The rear body shell of a service robot must be held off the upright metal sheet behind it, at two places, by a piece that stays on the shell when the shell is taken off. On the screw's axis the inside of the 3 mm ABS shell is 40.4 mm from the sheet, leaning 5.1° so that its top is nearer, and it has a 14 mm hole there; the sheet has an M5 clinch nut, and an M5 x 12 button-head screw goes in from outside. People lean on the shell with perhaps 100 N, and 60 pieces are needed a year.

The push goes straight from shell to sheet, so this is a post in compression with the screw down its middle. Sintered PA12 suits it: the sloping end costs nothing extra and 60 a year justify no tool. Only the end of its spigot shows, so it isn't painted.

The shaft is 16 mm across. A 30 mm pad at the shell's end is cut to the 5.1° slope and gives about 550 mm² for the glue, which keeps the post on the shell. A 13.6 mm spigot places it in the 14 mm hole. Its end is square, so against the leaning shell it lies 0.6 mm below the outer surface on the axis, flush at the top and 1.2 mm deep at the bottom.

The screw's head goes down a 10.5 mm well and bears on 6 mm of nylon right against the sheet. A short M5 x 12 is then enough, and tightening it squeezes only those 6 mm. The thin shell itself is never clamped, so it can't crack or dent round the screw.

The part in build123d (millimetres):

```python
"""Shell post. The screw's axis is the y axis, which points out of the shell; z is up. The sheet's face lies at y = 87."""

from typing import NamedTuple
from build123d import *

BASE_TOP = 514
BASE_WALL = 3
BACK_TOP_Y, BACK_LOW_Y = 122, 165
FACETS = [(40, 88, -238, -186), (180, 104, -252, -190), (305, 118, -229, -160), (400, 128, -181, -122), (530, 138, -109, -62)]  # only the first number, a height on the shell, is used here
SHEET = 3
SIDE_X = 175  # inner face of a side plate
TOWER_Y = (-72, 72)
TOWER_CORNER_R = 9  # round relief at the corners of the bent sheet that the post stands on
PAD = 30
POST_AT = (110, 430)
SPIGOT = 14
SHELL_SEAT = 6
UP = (Align.CENTER, Align.CENTER, Align.MIN)
DOWN = (Align.CENTER, Align.CENTER, Align.MAX)
PITCH = {2: 0.4, 3: 0.5, 4: 0.7, 5: 0.8, 6: 1, 8: 1.25, 10: 1.5}
CLEAR = {2: 2.4, 3: 3.4, 4: 4.5, 5: 5.5, 6: 6.6, 8: 9, 10: 11}


class Holes(NamedTuple):
    """Holes into a face whose z points out of the piece. kind: plain, through, tapped, tapped through, reamed, dowel or dowel through. head: counterbore (d, depth); sink: countersink's diameter."""

    face: Plane
    points: list
    d: float
    depth: float
    kind: str = "through"
    head: tuple = None
    sink: float = 0

    def seats(self, lift=0):
        """Where a screw in each hole bears."""
        return [Location(self.face) * Pos(x, y, lift - (self.head[1] if self.head else 0)) for x, y in self.points]

    def threads(self):
        return [{"male": False, "d": self.d, "pitch": PITCH[self.d], "from": tuple(p.position), "to": tuple((p * Pos(0, 0, -self.depth)).position)} for p in self.seats()]


def drill(*sets):
    for h in sets:
        with Locations(*(Location(h.face) * Pos(x, y) for x, y in h.points)):
            Cylinder(h.d / 2, h.depth, align=DOWN, mode=Mode.SUBTRACT)
            if h.kind == "tapped":
                Cylinder((h.d - PITCH[h.d]) / 2, h.depth + 2 * PITCH[h.d], align=DOWN, mode=Mode.SUBTRACT)
            if h.kind == "dowel":
                Cylinder(h.d / 2 - 0.1, h.depth + 1, align=DOWN, mode=Mode.SUBTRACT)
            if h.head:
                Cylinder(h.head[0] / 2, h.head[1], align=DOWN, mode=Mode.SUBTRACT)
            if h.sink:
                Cone(0, h.sink / 2, h.sink / 2, align=DOWN, mode=Mode.SUBTRACT)


def back(y):
    """A face that looks toward +y; its x runs against the piece's."""
    return Plane((0, y, 0), x_dir=(-1, 0, 0), z_dir=(0, 1, 0))


def posts(face, points, d, length, mode=Mode.ADD):
    """Round posts that stand on a face."""
    with Locations(*(Location(face) * Pos(x, y) for x, y in points)):
        Cylinder(d / 2, length, align=UP, mode=mode)


def back_y(z, wall=0):
    """The back of the base at a height, or the inside of its wall."""
    low, high = FACETS[0][0] + 2, BASE_TOP + 10
    return BACK_LOW_Y - wall + (BACK_TOP_Y - BACK_LOW_Y) * (z - low) / (high - low)


TOWER_FLAT = (SIDE_X - 2 * SHEET, TOWER_Y[1] + TOWER_CORNER_R)  # to where its bends begin
TOWER_BACK = TOWER_FLAT[1] + 2 * SHEET


def shell_screws(face, points, depth):
    """From a face outside the shell to the sheet that lies so deep under it."""
    return Holes(face, points, CLEAR[5], depth, head=(10.5, depth - SHELL_SEAT))


BACK_SCREW = shell_screws(back(BACK_LOW_Y), [(0, 0)], BACK_LOW_Y - TOWER_BACK)

inside = back_y(POST_AT[1], BASE_WALL)
wall = Plane((0, inside, 0), x_dir=(1, 0, 0), z_dir=(0, 1, back_y(0) - back_y(1)))
with BuildPart() as post:
    posts(back(TOWER_BACK), [(0, 0)], SPIGOT + 2, inside - TOWER_BACK)
    posts(back(inside - 5), [(0, 0)], PAD, 8)
    split(bisect_by=wall, keep=Keep.BOTTOM)
    posts(back(inside - 2), [(0, 0)], SPIGOT - 0.4, BASE_WALL + 1.4)
    drill(BACK_SCREW)

result = post.part
```
